- Hood over the avionics on a quadcopter's upper plate.
- Datum: the centre of the plate's top, x to the nose, y to port. The plate reaches 162 mm along the arms, at 45° to x. Its two sides are hollowed by arcs of 133.7 mm radius, centred at y = ±222 mm.
- Rotor discs begin 166.4 mm from the centre along the arms, 41 mm up; the hood shouldn't lie in their downwash.
- The tallest item inside, at (−42, 9), reaches 57 mm. A 10 mm antenna rises from it through the hood.
- A 5 mm mast passes at (−127, 0); its foot is glued underneath.
- Four screw bosses with 20 mm pads are glued underneath at (±136, ±40).
- Sponge seals, 3 mm thick: a washer of 22 mm, stuck underneath, grips the antenna; a strip on the plate lies under most of each hollowed edge.
- Strong sun, 40 °C, drizzle; radio signals must pass.
- 50 a year, with little money for tools.

A thin shell this wide would need a costly injection mould. Vacuum forming needs one simple raised tool, which 50 a year can bear. White ASA stands up to sun, stays cooler than a dark hood and lets radio through.

The body is a spherical cap of 242 mm radius, 66 mm high, with its rim 1.8 mm above the plate. Trimmed to 165.8 mm radius, it ends 0.6 mm short of the rotor discs. Above the tallest item about 6 mm stays free.

Two hollow scallops follow the plate's sides and bring the edge in to 88 mm from the centreline. Every face still looks upward, so the shell lifts straight off the tool. The creases between cap and scallops have a 3.3 mm radius.

The formed wall is 1 mm, from 1.2 mm sheet. After trimming, 6 mm and 11 mm holes are drilled for mast and antenna, each with 0.5 mm clearance a side. The mast's glued foot and the antenna's sponge washer close these gaps to drizzle.

CAD program (CadQuery, mm):

```python
"""Canopy."""

import cadquery as cq

DOME_R, DOME_TOP, RIM_Z = 242, 360, 294
SCALLOP_R, SCALLOP_Y, SCALLOP_Z = 197, 222, 439
CANOPY_WALL, CREASE_R = 1, 3.3
RIM_R, SCALLOP_EDGE_R, CANOPY_SKIRT = 165.8, 133.7, 8
MAST_X = -127
MAST_D = 5
ANTENNA_AT = (-42, 9)
ANTENNA_D = 10


def ball(radius, y, z):
    """A sphere with its poles along x, which keeps its seam off the canopy."""
    return cq.Workplane("XY").sphere(radius).rotate((0, 0, 0), (0, 1, 0), 90).translate((0, y, z))


def dome(wall):
    """The canopy's body, a wall's thickness under its outside, with the rim's plane at z = 0."""
    above_skirt = (
        cq.Workplane("XY", origin=(0, 0, -CANOPY_SKIRT))
        .box(2 * DOME_R, 2 * DOME_R, DOME_TOP, centered=(True, True, False))
    )
    body = ball(DOME_R - wall, 0, DOME_TOP - DOME_R - RIM_Z).intersect(above_skirt)
    for side in (1, -1):
        body = body.cut(ball(SCALLOP_R + wall, side * SCALLOP_Y, SCALLOP_Z - RIM_Z))
    return body.edges().filter(lambda e: e.BoundingBox().zlen > 10).fillet(CREASE_R - wall)


outside, inside = dome(0), dome(CANOPY_WALL)

# the trimmed rim, and the holes for mast and antenna
trim = (
    cq.Workplane("XY")
    .circle(RIM_R)
    .extrude(DOME_TOP)
    .pushPoints([(0, SCALLOP_Y), (0, -SCALLOP_Y)])
    .circle(SCALLOP_EDGE_R)
    .cutBlind(DOME_TOP)
    .pushPoints([(MAST_X, 0)])
    .circle(MAST_D / 2 + 0.5)
    .cutBlind(DOME_TOP)
    .pushPoints([ANTENNA_AT])
    .circle(ANTENNA_D / 2 + 0.5)
    .cutBlind(DOME_TOP)
)

result = outside.intersect(trim).cut(inside)
```
